- Job: locate a robot's 5.5 kg battery sideways on the hull's flat floor.
- Battery: 250 mm across the robot, 165 mm along it, 110 mm high, with edges rounded by 5 mm. It lies on foam that is 4 mm thick under load.
- Four M5 studs stand up from the floor, at ±80 mm across and ±95.5 mm along from the battery's middle. They rise 13 mm.
- Two straps over the battery have their feet on these studs, on top of this piece. The same nuts hold both. The straps stop the battery from moving along the robot.
- Free floor: 300 mm across, 240 mm along.
- Jolts reach 5 g sideways, which is 270 N.
- The battery is lowered in from above. 12 a year.

Only the two sides need a stop, so the cradle is a shallow U of 2 mm 5052 sheet, laser-cut and folded twice. It is 252 mm wide inside, which leaves the battery 1 mm on each side.

The walls are 25 mm high. The battery's lower edge is round up to 11 mm above the floor, so 14 mm of wall bears on its flat side. A 270 N jolt at the wall's top makes 270 × 23 = 6.2 N m at the bend. On 209 × 2 mm of sheet that is 45 MPa.

The floor is 209 mm long, so it runs out under the straps' feet, and 5.5 mm holes drop over the studs. It needs no screws of its own.

A 170 × 110 mm window in the floor saves about 100 g. The foam still has a broad frame to lie on.

The model, in CadQuery:

```python
"""Battery cradle."""

import cadquery as cq

CLEAR = {3: 3.4, 4: 4.5, 5: 5.5, 6: 6.6, 8: 9, 12: 13.5}  # clearance holes
THIN, THIN_R = 2, 2  # tray and strap sheet
BATTERY = (250, 165, 110)
STRAP_X = 80
STRAP_FOOT = 20
STRAP_HALF = BATTERY[1] / 2 + 1 + THIN / 2
STRAP_SCREW = STRAP_HALF + 11
CRADLE_INSIDE, CRADLE_H = BATTERY[0] + 2, 25
CRADLE_L, CRADLE_WINDOW = 2 * (STRAP_HALF + STRAP_FOOT), (170, 110)

inside = (
    cq.Workplane("XY", origin=(0, 0, THIN))
    .rect(CRADLE_INSIDE, CRADLE_L)
    .extrude(CRADLE_H - THIN)
    .edges("|Y and <Z")
    .fillet(THIN_R)
)
window = cq.Workplane("XY").rect(*CRADLE_WINDOW).extrude(THIN).edges("|Z").fillet(15)

cradle = (
    cq.Workplane("XY")
    .rect(CRADLE_INSIDE + 2 * THIN, CRADLE_L)
    .extrude(CRADLE_H)
    .edges("|Y and <Z")
    .fillet(THIN_R + THIN)
    .cut(inside)
    .cut(window)
)
holes = (
    cq.Workplane("XY")
    .rarray(2 * STRAP_X, 2 * STRAP_SCREW, 2, 2)
    .circle(CLEAR[5] / 2)
    .extrude(THIN)
)

result = cradle.cut(holes)
```
